The head of a disinfection robot needs a light cover, 20 a year, that wires and brackets pass beneath. Its rim continues a tower outline with a 165 mm front radius, flat sides, and a back 300 mm behind the axis with 100 mm corners, and it surrounds a plate set in 5 mm. Two lamp troughs, 72 mm wide overall but 60 mm at their flat bottoms, with their middles 60 mm each side of centre, lie on a plane that rises 15 degrees from 20.9 mm above the rim at the front. Distances run up that slope from the front. Trough screws to aluminium brackets below are at 148 and 358 mm, and lamp leads pass at 85 and 460. Front lamp covers fasten at 84 mm, 18 mm either side of each trough's middle. A 220 g camera stands on the centreline at 45.5 mm, with screws 22 mm each side at 49.6. The lamps' 254 nm light falls on it, and it is wiped with disinfectant.

Twenty a year can't carry an injection mould, so I vacuum form ABS over a simple tool, trim it, and drill it in a jig. The 3 mm wall drawn takes a 6 mm sheet: the head has about 0.27 m² of surface over a footprint of 0.14 m², so the sheet thins to about half on average. The top touches the tool first and stays thicker than the sides. Bare ABS would turn brittle under 254 nm, so it is painted.

The shape is a wedge with 3 degrees of draft on its sides and 8 mm edge radii, so it leaves the tool and the sheet isn't stretched over sharp corners. A bed is sunk into it at 15 degrees, flat for about 184 mm across between its rounded roots, where the troughs' bottoms need 180. Low cheeks, up to about 21 mm high, flare outward at 45 degrees beside it and stiffen the top.

The plastic shouldn't carry the lamps, as it would creep under the screws. I drill the trough holes to 8 mm, so that 7 mm steel sleeves can take the clamping force straight to the brackets. Each sleeve must be cut to the wall measured at its hole: if it is shorter, the plastic is squeezed after all, and if it is longer, the shell is loose. Only the camera and the front covers hang on the shell itself. The wall also leaves 2 mm round the plate inside the rim.

CAD program (CadQuery, mm):

```python
"""Head shell."""

from math import cos, radians, sin, tan
import cadquery as cq

T_COVER = 1.52
T_PLATE = 6.35
CLEAR = {3: 3.4, 4: 4.5, 5: 5.5, 6: 6.6, 8: 9}             # ISO 273 medium
SEAM = 0.5
SIDES = (-1, 1)
BODY_W = 510
BODY_L = 850
NECK_TOP = 383
SHELL_WALL = 3
BRIDGE_TOP = NECK_TOP - SHELL_WALL
TOWER_R, TOWER_BACK, TOWER_CORNER = 165, 300, 100
TOWER_POST_L = 42
FOOT_Z = BRIDGE_TOP + TOWER_POST_L
FOOT_TOP = FOOT_Z + T_PLATE
T8_L = 894.6
T8_SHORT = 330
HOLDER_H = 10
HOLDER_SET = HOLDER_H + 0.5                                # from a holder's seat to the tube's cap, with end play
LEAD_HOLE = 8
TUBE_Z = FOOT_TOP + T_PLATE + HOLDER_SET
TOP_Z = TUBE_Z + T8_L + HOLDER_SET + T_PLATE
HEAD_Z, HEAD_WALL, HEAD_DRAFT, HEAD_EDGE = TOP_Z + SEAM, 3, 3, 8
SLOPE, SLOPE_Z = 15, 1378                                  # the lamp bed rises from the front of the rim
BED_HALF, BED_FLARE, BED_ROOT, CROWN = 98, 45, 15, ((-170, 1380), (40, 1454), (305, 1498))
HEAD_LAMP_X = 60
TROUGH_S = 98
TROUGH_L = T8_SHORT + 2 * HOLDER_SET + 2 * T_COVER
TROUGH_SCREWS, HEAD_LEADS, SLEEVE_D = (50, 260), (-13, TROUGH_L + 8), 7
COWL_SCREWS = [(s * 18, -14) for s in SIDES]
CAMERA_Y = -121
CAMERA_S = (CAMERA_Y + TOWER_R) / cos(radians(SLOPE))
PLINTH_SCREW_X = 22
BED = cq.Plane(
    origin=(0, -TOWER_R, SLOPE_Z - HEAD_Z),
    xDir=(1, 0, 0),
    normal=(0, -sin(radians(SLOPE)), cos(radians(SLOPE))),
)


def tower_outline(inset=0.0, z=0.0):
    """Round in front, with flat sides and two rounded corners behind."""
    r, back, corner = TOWER_R - inset, TOWER_BACK - inset, TOWER_CORNER - inset
    return (
        cq.Workplane("XY", origin=(0, 0, z))
        .moveTo(-r, 0)
        .threePointArc((0, -r), (r, 0))
        .lineTo(r, back - corner)
        .tangentArcPoint((r - corner, back), relative=False)
        .lineTo(corner - r, back)
        .tangentArcPoint((-r, back - corner), relative=False)
        .close()
    )


def holes(points, d, plane, reach=12):
    """Cutters for holes through what lies within reach of the plane."""
    return cq.Workplane(plane).pushPoints(points).circle(d / 2).extrude(reach, both=True)


def creases(part):
    """The edges where two faces meet at an angle."""
    found = []
    for edge in part.Edges():
        middle = edge.positionAt(0.5)
        normals = [face.normalAt(middle) for face in edge.ancestors(part, "Face").Faces()]
        if normals[0].getAngle(normals[-1]) > radians(1):
            found.append(edge)
    return found


def head_body(inset=0.0, below=0.0):
    """The head as a solid: an arched wedge, with a flat bed for the lamps between two cheeks."""
    half, flare = BED_HALF + inset * tan(radians(BED_FLARE / 2)), 50 / tan(radians(BED_FLARE))
    wedge = tower_outline(inset - below * tan(radians(HEAD_DRAFT)), -below).extrude(170, taper=HEAD_DRAFT)

    front, middle, back = [(y, z - HEAD_Z - inset) for y, z in CROWN]
    arch = (
        cq.Workplane("YZ")
        .moveTo(*front)
        .threePointArc(middle, back)
        .lineTo(CROWN[2][0], -60)
        .lineTo(CROWN[0][0], -60)
        .close()
        .extrude(BODY_W, both=True)
    )

    profile = (
        cq.Sketch()
        .polygon([(-half, 0), (half, 0), (half + flare, 50), (-half - flare, 50), (-half, 0)])
        .vertices("<Y")
        .fillet(BED_ROOT + inset)
    )
    across = cq.Plane(origin=BED.origin - BED.zDir * inset, xDir=(1, 0, 0), normal=BED.yDir * -1)
    hollow = cq.Workplane(across).placeSketch(profile).extrude(BODY_L, both=True)

    solid = wedge.intersect(arch).cut(hollow)
    edges = [edge for edge in creases(solid.val()) if edge.Center().z > 1]
    return solid.newObject(edges).fillet(HEAD_EDGE - inset)


def on_troughs(points):
    """Points given from the front of a trough, on the lamp bed, for both lamps."""
    return [(s * HEAD_LAMP_X + x, TROUGH_S + along) for s in SIDES for x, along in points]


TROUGH_HOLES = on_troughs([(0, along) for along in TROUGH_SCREWS])
COWL_HOLES, HEAD_LEAD_HOLES = on_troughs(COWL_SCREWS), on_troughs([(0, along) for along in HEAD_LEADS])
PLINTH_HOLES = [(s * PLINTH_SCREW_X, CAMERA_S + 4) for s in SIDES]

result = (
    head_body()
    .cut(head_body(HEAD_WALL, 1))
    .cut(holes(TROUGH_HOLES, SLEEVE_D + 1, BED))
    .cut(holes(COWL_HOLES + PLINTH_HOLES, CLEAR[4], BED))
    .cut(holes(HEAD_LEAD_HOLES, LEAD_HOLE, BED))
    .cut(holes([(0, CAMERA_S)], 14, BED))
)
```
